Needed: the middle section of a servo motor's frame, 83 mm long and within 70 x 70, 2,000 a year. It holds the stator and joins the front flange to the rear shield. Distances run rearward from the flange joint.

1. Flange: spigot 61.98 across, 5 long, with an O-ring; four M4 screws on a 70 circle at 30°, 120°, 210° and 300°, counter-clockwise from horizontal seen from the rear, reaching 7.2 in.
2. Stator: 62.94 across, from 27 to 64.8, fitted from the rear. Its winding reaches 30.5 from the axis. It passes on 5 N m and about 115 W of heat.
3. Shield: spigot 62.98 across, 5 long, with an O-ring; M4 screws from the rear at (±30, ±30).
4. Users fit M5 screws with 10 mm washers behind the flange, on a 75 circle at 45°, and need room for screw and key.
5. IP65, up to 110 °C.

Everything round sits on one axis, so the bores are cut in one holding from a 6063 extrusion that already has the outside shape. That section has five grooves a side, 0.8 mm deep.

The front bore is 62 mm and the stator's is 63 mm. The 0.5 mm step between them sets the stack at 27 mm, and a small undercut lets it seat square.

The M5 screws decide the corners. Reliefs of 18.5 mm diameter run 40 mm back, and their inner edge lies 32.5 mm from the axis, just where a 10 mm washer ends. This leaves 1.0 mm of wall beside the stator, 0.9 mm at the undercut and 0.8 mm beside the flange's threads. The bonded stack backs the 1.0 mm wall.

The rear screws can't pass the reliefs, so their M4 threads lie right behind them, from 40 to 50 mm. The flange's threads are 8.5 mm long.

CAD program (build123d, mm):

```python
"""Stator housing."""

import math
from build123d import *

FRAME = 70
HOUSING_Z = 9
SHIELD_Z = 92
HOUSING_L = SHIELD_Z - HOUSING_Z
CORNER_R = 5
FLUTE_PITCH, FLUTES, FLUTE_R, FLUTE_DEPTH = 13, 5, 1.2, 0.8
LEAD_IN = 0.5
TAP_DRILL = {2.5: 2.05, 3: 2.5, 4: 3.3}
CLEARANCE = {2.5: 2.9, 3: 3.4, 4: 4.5}
DRILL_PAST = 2  # tap drill beyond the thread
MOUNT_PCD = 75
FLANGE_SCREW_PCD, FLANGE_SCREW_ANGLE = 70, 30
FLANGE_THREAD_L = 8.5
CORNER_AT = 30  # shield screws, from the axis both ways
RELIEF_D, RELIEF_L, RELIEF_FILLET = 18.5, 40, 1
WASHER_ROOM = 10  # round each mounting hole, for an M5 cap screw on an ISO 7089 washer
RELIEF_PCD = MOUNT_PCD - WASHER_ROOM + RELIEF_D
FRONT_BORE, STATOR_BORE = 62, 63
UNDERCUT_D, UNDERCUT_W = 63.2, 0.7  # at the stator's shoulder
SHIELD_THREAD_L = 10
STACK_Z = 36


def polar(radius, angle):
    return radius * math.cos(math.radians(angle)), radius * math.sin(math.radians(angle))


def circle_of(diameter, count, first):
    return [polar(diameter / 2, first + 360 * i / count) for i in range(count)]


def corners(x, y):
    return [(x, y), (-x, y), (-x, -y), (x, -y)]


FLANGE_SCREWS = circle_of(FLANGE_SCREW_PCD, 4, FLANGE_SCREW_ANGLE)
RELIEFS = circle_of(RELIEF_PCD, 4, 45)
SHIELD_SCREWS = corners(CORNER_AT, CORNER_AT)
UP = (Align.CENTER, Align.CENTER, Align.MIN)


def half_section(*points):
    """The half section of a round piece, from (diameter, z) corners."""
    with BuildSketch(Plane.XZ) as section:
        Polygon(*[(d / 2, z) for d, z in points], align=None)
    return section.sketch


def blind_thread(size, length):
    """A tapped hole below z = 0, with its tap drill's run-out and point."""
    drill, depth = TAP_DRILL[size], length + DRILL_PAST
    with BuildPart() as hole:
        revolve(half_section((0, 0), (size, 0), (size, -length), (drill, -length), (drill, -depth), (0, -depth - 0.3 * drill)), Axis.Z)
    return hole.part


def fluted_square(top_r, sides):
    """The frame's extruded outline, with flutes on the sides at the given angles."""
    with BuildSketch() as outline:
        Rectangle(FRAME, FRAME)
        fillet(outline.vertices().group_by(Axis.Y)[0], CORNER_R)
        fillet(outline.vertices().group_by(Axis.Y)[-1], top_r)
        with Locations(*[Rotation(0, 0, a) * Pos(FRAME / 2 + FLUTE_R - FLUTE_DEPTH, 0) for a in sides]):
            with GridLocations(0, FLUTE_PITCH, 1, FLUTES):
                Circle(FLUTE_R, mode=Mode.SUBTRACT)
    return outline.sketch


def housing_outline():
    return fluted_square(CORNER_R, (0, 90, 180, 270))


shoulder = STACK_Z - HOUSING_Z
with BuildPart() as relief:
    Cylinder(RELIEF_D / 2, RELIEF_L, align=UP)
    fillet(relief.edges().group_by(Axis.Z)[-1], RELIEF_FILLET)
thread = blind_thread(4, FLANGE_THREAD_L)
with BuildPart() as housing:
    extrude(housing_outline(), HOUSING_L)
    revolve(half_section(
        (0, 0), (FRONT_BORE + 2 * LEAD_IN, 0), (FRONT_BORE, LEAD_IN), (FRONT_BORE, shoulder),
        (UNDERCUT_D, shoulder), (UNDERCUT_D, shoulder + UNDERCUT_W), (STATOR_BORE, shoulder + UNDERCUT_W),
        (STATOR_BORE, HOUSING_L - LEAD_IN), (STATOR_BORE + 2 * LEAD_IN, HOUSING_L), (0, HOUSING_L)), Axis.Z, mode=Mode.SUBTRACT)
    with Locations(*RELIEFS):
        add(relief.part, mode=Mode.SUBTRACT)  # room for the mounting screws and their key
    with Locations(*SHIELD_SCREWS):
        Cylinder(4 / 2, HOUSING_L, align=UP, mode=Mode.SUBTRACT)
        with Locations((0, 0, RELIEF_L + SHIELD_THREAD_L)):
            Cylinder(CLEARANCE[4] / 2, HOUSING_L, align=UP, mode=Mode.SUBTRACT)
    with Locations(*FLANGE_SCREWS):
        add(thread, rotation=(180, 0, 0), mode=Mode.SUBTRACT)

result = housing.part
```
